- The surface on which a server stands while a lifter raises it, and from which it is slid into a rack by hand without scratches.
- Datum: fork centre plane (x) and centreline of the fork's rear cross tube (y, forwards).
- Must support a chassis 482.6 mm wide and at least 400 mm deep, up to 150 kg.
- Lies on two steel arms 40 mm wide, centred at x = ±170. M6 screws come up through them at y = 70 and y = 360.
- An upright plate stands at y = −20.
- The lifter's front wheels reach y = 450; the platform's edge must be further forward.
- At the lowest stop the underside rests up to 119 mm above the floor, and the top may be no higher than 150 mm.
- Indoors, 15 to 35 °C. 500 a year.

Chassis slide over this part every day, so it should be far softer than steel, slippery and free of screw heads. PA6 sheet does that, and 15 mm of it needs no frame. With the whole load on a line midway between the arms, 300 mm apart, it bends at about 6 MPa.

It is 600 × 470 mm. That covers the chassis and puts the front edge at y = 454, ahead of the wheels, and the back edge 4 mm from the upright plate.

At 500 a year I rout it from sheet, since a mould of this size would be costly to pay off. The corners have a 25 mm radius, and all edges are rounded at 4 mm so that a chassis rides over them.

Four blind holes in the underside, 8 mm wide and 10 mm deep, take brass M6 inserts. They leave 5 mm of nylon above, so the top stays whole.

The part in OpenSCAD (millimetres):

```openscad
// Platform, from the middle of its underside, z up. Here y runs backwards: the brief's y is 219 - y.

$fn = 96;

TABLE_W = 600;
TABLE_D = 470;
TABLE_T = 15;
TABLE_R = 25;
TABLE_EDGE = 4;
TABLE_Y = -31;
SLIDE_T = 12;
SLIDE_GAP = 5;
FACE_Y = -SLIDE_GAP - SLIDE_T;
FORK_PLATE_T = 10;
FORK_W = 40;
FORK_X = 170;
FORK_Y = FACE_Y - FORK_PLATE_T - FORK_W / 2;
TABLE_SCREWS = [70, 360];
INSERT_D = 8;
INSERT_DEPTH = 10;
SIDES = [-1, 1];
INSERTS = [for (s = SIDES, z = TABLE_SCREWS) [s * FORK_X, FORK_Y - z - TABLE_Y + TABLE_D / 2]];
eps = 0.01;

// Round corner of the table, with its top and bottom edges rounded
module corner() {
    rotate_extrude()
        hull() {
            square([TABLE_R - TABLE_EDGE, TABLE_T]);
            for (z = [TABLE_EDGE, TABLE_T - TABLE_EDGE])
                translate([TABLE_R - TABLE_EDGE, z])
                    circle(r = TABLE_EDGE);
        }
}

module inserts() {
    for (p = INSERTS)
        translate([p[0], p[1], -eps])
            cylinder(d = INSERT_D, h = INSERT_DEPTH + eps);
}

module platform() {
    difference() {
        hull()
            for (x = SIDES, y = SIDES)
                translate([x * (TABLE_W / 2 - TABLE_R), y * (TABLE_D / 2 - TABLE_R), 0])
                    corner();
        inserts();  // for threaded inserts
    }
}

platform();
```
